Design the moving blade of a 690 V, 63 A switch. Two face each other as a pair, share the current and bridge two fixed contacts; a 45° turn of their rotor must open at least 7 mm at each contact. From the rotor's axis, the contacts are 8 mm wide, 2.28 mm thick tongues on two rays 90° apart, starting at radius 18.5, with bevelled side edges. A 2.7 mm spacer keeps the pair apart. The blades rock on its straight inner edge, 3 mm from the axis and at 45° to both rays. A U-shaped spring, 10 mm wide, clasps the pair from outside; its bend begins 11 mm from the axis, and it gives each blade about 11 N at each contact. Arc plates leave a passage 11 mm wide out to radius 26.8. The contacts are greased and work 10,000 cycles. 360,000 a year.

Each blade carries 31.5 A. In copper of 7 x 1.52 mm that is 31.5 / 10.6 = 3.0 A/mm². It is blanked from strip with its beads embossed, then silver plated, because oxidised copper would heat under only 11 N.

The web lies between 3 and 11 mm from the axis: its inner edge meets the pivot, and its outer edge stops where the spring's bend begins. Two arms follow the rays to radius 26, which leaves 0.8 mm to the arc plates. At 7 mm wide, they stand about 8 mm from the tongues after the 45° turn.

A bead at radius 22.5 on each arm, 0.5 mm high and 3 mm across its top, fixes the place of contact. An open pair closes to 2.7 mm, still 0.2 mm a side more than the tongue, so only the beads climb the bevels and the blade's edges strike nothing. The force comes from the separate spring, since soft copper would lose it.

CAD program (build123d, mm):

```python
"""Contact blade. Its two beads ride up on the tongues, and press there with about 11 N each."""

from build123d import *

DRAFT = 0.6
CONTACT_R = 22.5
BLADE_W = 7
BLADE_T = 1.52
BLADE_Y = (3, 11)
BEAD_H = 0.5
CUT = Mode.SUBTRACT


def mirrored(corners):
    """A whole outline from the corners of its right half."""
    return corners + [(-x, *rest) for x, *rest in corners[::-1]]


def radial(angle, r, offset, *radius):
    """A corner at r along the ray at this angle, offset to its left."""
    return (*tuple(Vector(r, offset).rotate(Axis.Z, angle))[:2], *radius)


def outline(corners):
    """A face from corners (x, y) or (x, y, radius)."""
    with BuildSketch() as sketch:
        Polygon([c[:2] for c in corners], align=None)
        for x, y, radius in (c for c in corners if len(c) == 3):
            fillet(sketch.vertices().sort_by_distance((x, y, 0))[0], radius)
    return sketch.face()


def pad(shape, z0, z1, mode=Mode.ADD, taper=DRAFT):
    """A pad or pocket from z0 that narrows toward z1 by its draft."""
    face = outline(shape) if isinstance(shape, list) else shape
    solid = Solid.extrude(Pos(Z=z0) * face, (0, 0, z1 - z0))
    walls = [f for f in solid.faces() if abs(f.normal_at().Z) < 0.5]
    add(solid.draft(walls, Plane((0, 0, z0), z_dir=(0, 0, z1 - z0)), taper) if taper else solid, mode=mode)


def post(d, z0, z1, mode=Mode.ADD, taper=DRAFT):
    """A round pad or pocket."""
    pad(Face(Wire.make_circle(d / 2)), z0, z1, mode, taper)


def blade_outline(play=0, reach=CONTACT_R, corner=3):
    w, low, high = BLADE_W / 2 + play, BLADE_Y[0] - play, BLADE_Y[1] + play
    return mirrored([(low + w * 2**0.5, low, 2), radial(45, reach + w, -w, corner), radial(45, reach + w, w, corner), (high - w * 2**0.5, high, 2)])


BEADS, BEAD_D = [radial(a, CONTACT_R, 0) for a in (45, 135)], 3

with BuildPart() as blade:
    pad(blade_outline(), 0, BLADE_T, taper=0)
    with Locations(BEADS):
        post(BEAD_D + 2 * BEAD_H, BLADE_T, BLADE_T + BEAD_H, taper=45)
        post(BEAD_D + 2 * BEAD_H, 0, BEAD_H, CUT, 45)

result = blade.part
```
